Two sliding holders carry the grinder in a cut-off stand. While the user sets them, they must not turn on their screws. This piece keys each holder to its track. Datum: the holder's screw axis, on the track's face. The track is a raised flat ridge, 21.3 mm wide at its face. The holder has a round pad, 20 mm across, that stands 3 mm out of its sole and must bear on the ridge metal to metal. The sole round the pad is 4 mm thick, about 24 mm wide and rounded at its back with a radius of 11.8 mm about the screw. From the round its flanks run straight to the finger, each spreading by 4.2 degrees. The holder's upright finger starts 5 mm in front of the axis and is wider than the sole. Only hand forces act. Dust and some oil. Two per stand, so 40,000 a year.

The clamp force must bypass this piece, so it is a ring round the pad: a 20.4 mm hole and a floor of 2.8 mm, 0.2 mm less than the pad's height. When the screw is tight, the pad touches the ridge and the seat is merely captive.

Below, two lips 2.5 mm deep stand 22 mm apart and straddle the ridge with 0.7 mm of play, so it slides but turns by no more than about 3 degrees. Above, a rim 2.7 mm high follows the rounded back of the sole and the start of its flanks with 0.2 mm of play. The round alone would turn in the rim; the spreading flanks stop it, after about 4 degrees. With the 3 degrees at the lips, the holder can stand about 7 degrees askew either way until the grinder's bolt pulls the finger flat, but it cannot spin on its screw. The rim ends 1 mm short of the finger, which is wider and needs the opening.

The outside is a 32 mm disc, which leaves about 4 mm of rim beside the sole. I mould it in glass-filled nylon, PA6-GF30, which keeps thin lips stiff and stands oil. Everything draws in one direction, so the mould needs no slides.

CAD program (OpenSCAD, mm):

```openscad
// Holder seat. Two lips straddle the track's ridge, and a rim keys the holder's sole. The screw's clamp does not pass through it.

$fn = 96;
eps = 0.01;

SLOT_IN = 25;
SLOT_W = 17;
RIB_T = 2.5;
GEAR_W = 60;
FINGER_T = 6;
FINGER_ROOT_W = 26;
PAD_D = 20;
SEAT_R = 16;
SEAT_T = 3;
SEAT_LIP = 2.5;
SEAT_PLAY = 0.2;
TAPER = 1;

TRACK_BACK_W = SLOT_W + 2 * RIB_T;
HOLDER_AXIS = GEAR_W / 2 + FINGER_T - SLOT_IN;

a = FINGER_ROOT_W / 2;
lip_at = (TRACK_BACK_W + SEAT_LIP) / 2;

// The holder's sole: a round end about the screw, with flanks that spread towards +x
half_width = a - 0.4;
r = a - 1.2;
sole_r = r + SEAT_PLAY;
flank = asin((half_width - r) / HOLDER_AXIS);
rim_x = HOLDER_AXIS - FINGER_T - 1;
rim_y = (sole_r + rim_x * sin(flank)) / cos(flank);

module sole() {
    steps = $fn / 2;
    start = 90 + flank;
    sweep = 180 - 2 * flank;

    translate([0, 0, SEAT_T - SEAT_PLAY])
        linear_extrude(SEAT_LIP + SEAT_PLAY + eps)
            polygon(concat(
                [[rim_x, rim_y]],
                [for (i = [0:steps])
                    let (t = start + sweep * i / steps)
                    sole_r * [cos(t), sin(t)]],
                [
                    [rim_x, -rim_y],
                    [rim_x, -SEAT_R],
                    [rim_x + SEAT_R, -SEAT_R],
                    [rim_x + SEAT_R, SEAT_R],
                    [rim_x, SEAT_R]
                ]
            ));
}

module lips() {
    for (y = [-lip_at, lip_at])
        hull()
            for (x = [-7, 7])
                translate([x, y, -SEAT_LIP])
                    cylinder(
                        h = SEAT_LIP + eps,
                        r1 = SEAT_LIP / 2 - SEAT_LIP * tan(TAPER),
                        r2 = SEAT_LIP / 2 + eps * tan(TAPER)
                    );
}

module bore() {
    cylinder(h = 2 * (SEAT_T + SEAT_LIP + eps), r = PAD_D / 2 + SEAT_PLAY, center = true);
}

module seat() {
    height = SEAT_T + SEAT_LIP;

    difference() {
        union() {
            cylinder(h = height, r1 = SEAT_R, r2 = SEAT_R - height * tan(TAPER));
            lips();
        }
        sole();
        bore();
    }
}

seat();
```
